This part reaches out horizontally from a vertical steel pivot sleeve, 60 mm in diameter, and carries a sliding carrier that sets a tyre-mounting head to the wheel's size. Taking the sleeve's axis as zero, the carrier's middle must travel from 95 to 320 mm; the carrier is 62 mm long, has a 34 mm square opening with R4 corners, must stay fully supported and is pushed on over the free end. An M8 stud in the carrier clamps against this part's underside. The head brings up to 310 N·m of upright bending together with 150 N·m sideways, or 150 N·m of twist, and the yearly need is 4,000 pieces for use in damp garages.

Twist rules out a round section, which would have to rely on the clamp's friction. Square tube of 32 x 32 x 3 mm slides in the 34 mm opening with 2 mm of play, less the coat, and its R5 corners clear the carrier's R4.

Bending gives at most (310 + 150) N·m / 2,820 mm³ = 163 MPa at a corner, and the twist about 30 MPa of shear. S355 leaves a good reserve for the weld and for the stud's local pressure. The free end lies 355 mm from the pivot's axis, so the carrier is still fully on it at 320 mm. That end has its edges broken by 0.5 mm to enter the carrier. The other is milled to a saddle of 30 mm radius, so that it closes on the sleeve for a weld all round. The tube is sawn from stock and powder coated after welding.

The model, in FreeCAD:

```python
"""Arm. Its origin is on the pivot's axis."""

import FreeCAD as App
import Part
from FreeCAD import Vector

EDGE = 0.5
ARM_A, ARM_WALL, ARM_R, ARM_OVERHANG = 32, 3, 5, 65
PIVOT_Y = 290
PIVOT_D = 60
ARM_L = PIVOT_Y + ARM_OVERHANG  # from the open end to the pivot's axis


def square_bar(side, r):
    bar = Part.makeBox(side, ARM_L, side, Vector(-side / 2, -ARM_L, -side / 2))
    long_edges = [e for e in bar.Edges if abs(e.tangentAt(e.FirstParameter).y) > 0.99]
    return bar.makeFillet(r, long_edges)


arm = square_bar(ARM_A, ARM_R).cut(square_bar(ARM_A - 2 * ARM_WALL, ARM_R - ARM_WALL))
open_end = min(arm.Faces, key=lambda f: f.CenterOfMass.y)
arm = arm.makeChamfer(EDGE, open_end.Edges)
saddle = Part.makeCylinder(PIVOT_D / 2, 2 * ARM_A, Vector(0, 0, -ARM_A))

result = arm.cut(saddle)
Part.show(result)
```
